A flat vacuum valve body, 268 mm wide outside, needs a part that closes each long side and guides the moving gate pack. It joins two walls whose inner faces lie 12 mm above and below the middle plane, and fills the 567 mm between the end pieces. Four 13 mm wheels, 4 mm wide, run 6 to 10 mm inside the body's outer side face, with their centres 0.6 mm above the middle plane; together they carry up to 200 N up or down. Their axles end 5 mm from that outer face, and the wheels must not be able to slide off. The pack has a 240 mm disc below and a 245 mm ring above, and must not go in upside down. Inside is high vacuum at up to 150 °C, outside is air. The yearly need is 1,200.

The rail has to be a vacuum wall, a wheel track and a key in one section. I mill it from 304 flat bar, which welds to the body and stands the bake.

- **Web:** 4 mm thick and 24 mm high, to fit between the walls. It ends 1 mm from the axles, so no wheel can come off.
- **Track:** 13.2 mm high, centred 0.6 mm above the middle plane, which gives the wheels 0.2 mm of play.
- **Lips:** 2.4 mm thick. A 50 N wheel acts 4 mm from the web; if only 10 mm of lip carries it, the stress is 6 × 50 × 4/(10 × 2.4²) = 21 MPa.
- **Key:** the lower lip ends 12 mm from the outer face, the upper one 10 mm. That leaves 244 mm between the lower lips and 248 mm between the upper ones, so the 245 mm ring passes only at the top.
- **No gas traps:** the lips stay 2.4 mm or more from the walls. Only the web touches them.

The section is constant, so the same piece, turned round, serves the other side.

CAD program (build123d, mm):

```python
"""Side rail. A narrow side with the wheel track. Only its web touches the walls, so that no gas is trapped."""

from build123d import *

NOSE_Y = -145
BONNET_Y = 426
WALL_Z = 16
SHEET = 4  # sags 0.7 under vacuum
INNER_Z = WALL_Z - SHEET
RIM, RIM_WEB = 12, 4
TRACK_H = 13.2
TRACK_LIP = 2.4
LIP_KEY = 2  # the counter ring passes only between the shortened upper lips: the pack can't go in upside down
RAIL_L = BONNET_Y - NOSE_Y - RIM_WEB
PACK_Z = 0.6  # the wheels' centres, above the body's middle plane

with BuildPart() as rail:
    with BuildSketch(Plane.XZ):
        Rectangle(RIM_WEB, 2 * INNER_Z, align=(Align.MIN, Align.CENTER))
        with Locations((RIM_WEB, PACK_Z)):
            Rectangle(RIM - RIM_WEB, TRACK_H + 2 * TRACK_LIP, align=(Align.MIN, Align.CENTER))
            Rectangle(RIM, TRACK_H, align=(Align.MIN, Align.CENTER), mode=Mode.SUBTRACT)
        with Locations((RIM - LIP_KEY, PACK_Z)):
            Rectangle(RIM, INNER_Z, align=Align.MIN, mode=Mode.SUBTRACT)
    extrude(amount=RAIL_L / 2, both=True)

result = rail.part
```
